Two joints of our robot arm turn on a reducer on one side and on this part on the other. It is fixed to the arm's cheek, carries the joint's support bearing, and lets the cable harness through.

Measure from the cheek's outer face, inwards positive. The cheek is 6 mm thick, with a Ø53 bore and four M4 threads on Ø62, at 45° to the arm's length. The bearing, 40 x 52 x 7, lies from 10 to 17 mm; its outer ring slides in the other link, so the inner ring must be held fast. The harness runs in a Ø20 spring guard that starts inside the part, at 6 mm and 3 mm off its axis. From there it bends outwards and across the axis, on a mean radius of 22 mm.

For zeroing, a 3 mm pin must reach a hole in the cheek 30 mm from the axis, square to the arm's length. Oil mist must not get in there afterwards.

Radial load up to 230 N. 800 a year.

The load is small, so the bearing and the cable guard set the size. I turn the part from C45, which keeps a ground-bearing fit and takes a thread in a thin flange.

The bore is 32 mm: a Ø20 guard set 3 mm off centre has 3 mm to the wall where it starts, and 1.7 mm to the bore's chamfered outer edge where it bends out. The bearing's seat is Ø40 with 0.01 mm of press, which leaves a 4 mm wall. A Ø43.5 shoulder stops the inner ring at 10 mm and stays clear of the outer ring.

A Ø53 pilot fills the cheek's bore over its full 6 mm and centres the pivot. The flange is Ø72 and 4 mm thick, with four 4.5 mm holes. For the zeroing pin it has an M4 thread, 30 mm from the axis: the pin goes through it, and a screw plug closes it again.

With all 230 N on the bearing, 7.5 mm from the cheek's inner face, the stress stays under 1 MPa.

CAD program (CadQuery, mm):

```python
"""Hollow pivot."""

import cadquery as cq

LEAD_IN = 0.5
PILOT_PLAY = 0.03
PRESS = 0.01
CLEAR = {3: 3.4, 4: 4.5, 5: 5.5, 6: 6.6}
BEARING = {"684": (4, 9, 4, 5.6), "686": (6, 13, 5, 8.2), "688": (8, 16, 5, 10.6), "6805": (25, 37, 7, 28.8), "6808": (40, 52, 7, 43.8)}  # bore, outside, width, over the inner ring
ZERO_R = {"J2": 30, "J3": 30, "J5": 23, "J6": 29}

CHEEK_IN = 57
CHEEK_FLOOR = 63
PIVOT_FLANGE, PIVOT_THICK, PIVOT_PILOT, PIVOT_BORE, PIVOT_SEAT_Y = 72, 4, 53, 32, -46
PIVOT_SCREWS = 62  # bolt circle

PIVOT_END = CHEEK_FLOOR + PIVOT_SEAT_Y
PILOT_END = CHEEK_FLOOR - CHEEK_IN
SEAT_START = PIVOT_END - BEARING["6808"][2]

# flange, pilot, bearing shoulder and bearing seat
pivot = (
    cq.Workplane("XY", origin=(0, 0, -PIVOT_THICK))
    .circle(PIVOT_FLANGE / 2)
    .extrude(PIVOT_THICK)
    .faces(">Z").edges().chamfer(LEAD_IN)
    .faces(">Z").workplane()
    .circle((PIVOT_PILOT - PILOT_PLAY) / 2)
    .extrude(PILOT_END)
    .faces(">Z").edges().chamfer(LEAD_IN)
    .faces(">Z").workplane()
    .circle((BEARING["6808"][3] - 0.3) / 2)
    .extrude(SEAT_START - PILOT_END)
    .faces(">Z").edges().chamfer(LEAD_IN)
    .faces(">Z").workplane()
    .circle((BEARING["6808"][0] + PRESS) / 2)
    .extrude(PIVOT_END - SEAT_START)
)

# bore, with both ends chamfered inside and out
pivot = (
    pivot.faces(">Z").workplane()
    .hole(PIVOT_BORE)
    .faces("<Z or >Z").edges().chamfer(LEAD_IN)
)

# flange screws
pivot = pivot.cut(
    cq.Workplane("XY", origin=(0, 0, -PIVOT_THICK))
    .polarArray(PIVOT_SCREWS / 2, 45, 360, 4)
    .circle(CLEAR[4] / 2)
    .extrude(PIVOT_THICK + 0.5)
)

# zero plug
pivot = pivot.cut(
    cq.Workplane("XY", origin=(0, 0, -PIVOT_THICK))
    .center(ZERO_R["J2"], 0)
    .circle(4 / 2)
    .extrude(PIVOT_THICK + 0.5)
)

result = pivot
```
